Needed: 3,000 a year of the visible surround for a touchpad in a steel keyboard deck, including its two click buttons.

The deck is 1.2 mm thick with a window 70 wide and 68 deep; the window's centre and the deck's top are the datum. The touch surface lies level with the deck top. Its visible area is 62 x 46, centred 6 mm toward the rear. Two switches sit 8 mm left and right of centre, 25 toward the front, with their tops 0.1 below the deck's top. A button must move 0.5 mm there under a light finger, and spring back.

Palm pads 2 mm thick lie on both sides, leaving 78 mm between them. A folded screen rests on those pads and must not touch this part. Nothing may hang below the deck's sheet around the window. Fingers and skin grease are the environment, at 0 to 40 °C.

Buttons that bend instead of pivoting save parts, so the whole surround is one ABS moulding. It is 1.5 mm thick, half a millimetre below the pads and so clear of the screen.

The plate is 76 x 74 and laps the deck by 3 mm all round for bonding. A rib 1.2 thick and 1.2 deep drops into the window with 0.2 of play a side; it locates the frame and ends level with the sheet's underside. The opening's edges lean back 20 degrees from upright, which is 0.55 mm over their height of 1.5 mm. A finger therefore still meets a step 1.5 mm high around the touch surface; the lean only eases it.

Slits 1 mm wide free two tongues, each about 30 long and 10 wide, rooted at their outer ends. The switch is 23 mm from the root. For 0.5 mm of travel that takes about 0.8 N and strains the ABS about 0.2 %, low enough for repeated clicks. The outer edge has 3 degrees of draft, and nothing is undercut, so a plain two-part mould will do.

The part in CadQuery (millimetres):

```python
"""Touchpad frame. The two buttons are tongues that bend about their outer ends."""

import cadquery as cq

T = 1.2
PAD_D = 74
TOUCH_W = 76
TOUCH_T = 1.5
TOUCH_FACE = (62, 46)
TOUCH_OFF = 6
CLICK_Y = -25
CLICK_D = 11

outline = cq.Sketch().rect(TOUCH_W, PAD_D).vertices().fillet(2)
frame = cq.Workplane("XY").placeSketch(outline).extrude(TOUCH_T, taper=3)

# rib that enters the deck
rib = (
    cq.Workplane("XY")
    .rect(TOUCH_W - 6.4, PAD_D - 6.4)
    .extrude(-T)
    .edges("|Z")
    .fillet(1.5)
)
rib_inside = (
    cq.Workplane("XY")
    .rect(TOUCH_W - 8.8, PAD_D - 8.8)
    .extrude(-T)
    .edges("|Z")
    .fillet(0.5)
)
frame = frame.union(rib.cut(rib_inside))

touch_face = (
    cq.Sketch()
    .push([(0, TOUCH_OFF)])
    .rect(*TOUCH_FACE)
    .reset()
    .vertices()
    .fillet(1)
)
frame = frame.cut(
    cq.Workplane("XY").placeSketch(touch_face).extrude(TOUCH_T, taper=-20)
)

slits = (
    cq.Workplane("XY")
    .pushPoints([(0, CLICK_Y - CLICK_D / 2), (0, CLICK_Y + CLICK_D / 2)])
    .slot2D(TOUCH_FACE[0], 1)
    .extrude(TOUCH_T)
)
divider = cq.Workplane("XY").center(0, CLICK_Y).rect(1, CLICK_D).extrude(TOUCH_T)
frame = frame.cut(slits.union(divider))

result = frame
```
